- Toy circular saw for a small robot figure; a child pushes it into either of the robot's fists.
- Fist: soft, with a gap of 3.3 mm that is made to spring over a round bar of 3.6 mm. It is about 13 mm through, thumb included. This is the saw's only neighbour.
- It must read at once as a power saw, with blade, guard and motor, though nothing has to turn.
- Limits: 8 g at most, and no edge or point that can hurt a child of three. The pack carries a choking warning, so a small tool is allowed.
- A 70 N pull must not break it.
- It has to be the cheapest item in the set; 50,000 a year.

Nothing turns, so blade, guard, motor and bar are one TPU moulding with no assembly. That is what keeps it cheap.

The bar is 3.6 mm across with a rounded end, 0.3 mm over the fist's gap. It stands nearly 14 mm clear of the guard, enough to pass right through the fist. A 70 N pull along it puts 70 / 10.2 = 7 MPa in it; the same pull across the end of a stiff bar would put 70 x 14 / 4.6 = 213 MPa in its root, five times the 40 MPa or so that ABS bears, and would break it. So the saw is moulded in TPU of about 60 Shore D: its bar bends over into the line of the pull, which then puts the same 7 MPa along it. The bend stretches the outer side of its root too, but even folded flat by no more than 1.8 / 1.8 = 100%, and such TPU bears 300% or more. It is still harder than the soft fist, so it is the fist that gives when the bar is pushed in. It costs a few euros a kilo more than ABS, about a cent on this saw.

The blade is 20.4 mm across and 3.2 mm thick. Its 28 teeth are only 0.5 mm high, so they show as a saw's edge but stay blunt. The guard is 4.4 mm thick and covers about half of the rim.

The stepped motor rises 9.4 mm above the blade's middle. As a solid lump it would sink, so it is cored from the back, which also keeps the saw near 2 g. The mould parts through the blade, and the gate sits on the bar's end.

CAD program (build123d, mm):

```python
"""Saw, moulded in TPU of about 60 Shore D, so that its bar bends and doesn't break."""

import functools
import math
from build123d import *

WALL = 1.5
DRAFT = 1.0
RELIEF = 0.4  # fall of the motor's top toward its edge
LEAD = 0.3  # small steps at motor and hub
LINE_W = 0.5  # radius of the two ridges on the motor's top step
BAR_D, BAR_END_R = 3.6, 0.6
BLADE_R, BLADE_T, BLADE_TEETH, BLADE_TOOTH, BLADE_RAKE = 10.2, 3.2, 28, 0.5, 0.7  # rake: the long flank's share of a pitch
SAW_GUARD_R, SAW_GUARD_T, SAW_GUARD_FROM, SAW_GUARD_ARC = 11, 4.4, 85, 185
SAW_MOTOR = [(4.9, 6), (4.2, 8), (3.2, 9.4)]  # radius and top of each step
SAW_FLATS, SAW_CORNER_R, SAW_HUB_R, SAW_EDGE_R = 8, 1.5, 5.4, 0.5
SAW_BAR = (-6, 24)  # its offset and its end


def sin(degrees):
    return math.sin(math.radians(degrees))


def cos(degrees):
    return math.cos(math.radians(degrees))


def rod(start, end, radius):
    """A round-ended rod between two points."""
    way = Vector(end) - Vector(start)
    place = Plane(origin=start, z_dir=way)
    with BuildPart() as solid:
        with BuildSketch(Plane(start, place.z_dir, place.y_dir)):
            with Locations((way.length / 2, 0)):
                SlotCenterToCenter(way.length, 2 * radius)
            split(bisect_by=Plane.XZ)
        revolve(axis=Axis(start, way))
    return solid.part


def turned(profile, axis=Axis.Z, plane=Plane.XZ, rounds=()):
    """A solid of revolution; rounds are (corner, radius)."""
    with BuildPart() as solid:
        with BuildSketch(plane) as section:
            Polygon(*profile, align=None)
            for corner, radius in rounds:
                fillet(section.vertices().sort_by_distance(profile[corner])[0], radius)
        revolve(axis=axis)
    return solid.part


def drafted(outline, plane, length, taper=DRAFT):
    """An outline drawn out from a plane. Its walls lean in by taper, or out if that is negative."""
    way = plane.z_dir * math.copysign(1, length)
    with BuildPart() as solids:
        for face in outline.faces():
            with BuildPart() as solid:
                extrude(plane * face, amount=abs(length), dir=way)
                draft(solid.faces() - solid.faces().filter_by(plane), Plane(plane.origin, z_dir=way), taper)
    return solids.part


def bar(start, end):
    """A tool's bar along y, with a rounded end."""
    return turned([(0, start), (BAR_D / 2, start), (BAR_D / 2, end), (0, end)], Axis.Y, Plane.XY, [(2, BAR_END_R)])


@functools.cache
def make_saw():
    """A blunt toothed blade on z, its guard toward -x, its motor on top and its bar along +y."""
    offset_x, end = SAW_BAR
    pitch = 360 / BLADE_TEETH
    teeth = [(r * cos(k * pitch + on), r * sin(k * pitch + on)) for k in range(BLADE_TEETH) for r, on in ((BLADE_R, 0), (BLADE_R - BLADE_TOOTH, BLADE_RAKE * pitch))]
    (r1, z1), (r2, z2), (r3, z3) = SAW_MOTOR
    half = SAW_GUARD_T / 2
    with BuildSketch() as motor:
        RegularPolygon(r1 + LEAD, SAW_FLATS, rotation=180 / SAW_FLATS)
        fillet(motor.vertices(), SAW_CORNER_R)
    with BuildPart() as part:
        with BuildSketch():
            Polygon(*teeth, align=None)
        extrude(amount=BLADE_T / 2, both=True)
        with BuildPart():
            with BuildSketch(Plane.XZ.rotated((0, 0, SAW_GUARD_FROM))) as section:
                Polygon((r1 - 1, -half), (SAW_GUARD_R, -half), (SAW_GUARD_R, half), (r1 - 1, half), align=None)
                fillet(section.vertices().group_by(Axis.X)[-1], SAW_EDGE_R)
            revolve(axis=Axis.Z, revolution_arc=SAW_GUARD_ARC)
        add(turned([(0, -half), (SAW_HUB_R, -half), (SAW_HUB_R + 0.2, 0), (SAW_HUB_R, half + LEAD), (0, half + LEAD)]))
        add(drafted(motor.sketch, Plane.XY, z1))
        add(turned([(0, z1 - 1), (r2, z1 - 1), (r2 - 0.1, z2), (r3, z2), (r3 - 0.2, z3 - RELIEF), (0, z3)], rounds=[(2, SAW_EDGE_R), (4, SAW_EDGE_R)]))
        for s in (-1, 1):
            add(rod((s * r3, 0, z2), (s * (r3 - 0.2), 0, z3 - 0.6), LINE_W))
        add(Pos(offset_x, 0, 0) * Rot(0, 90, 0) * bar(BLADE_R / 2, end))
        # the motor is cored from the back
        add(turned([(0, -half - 1), (r1 - WALL, -half - 1), (r1 - WALL - 0.2, z1 - WALL), (r2 - WALL - 0.2, z2 - 1), (0, z3 - WALL - 0.2)]), mode=Mode.SUBTRACT)
    return part.part


result = make_saw()
```
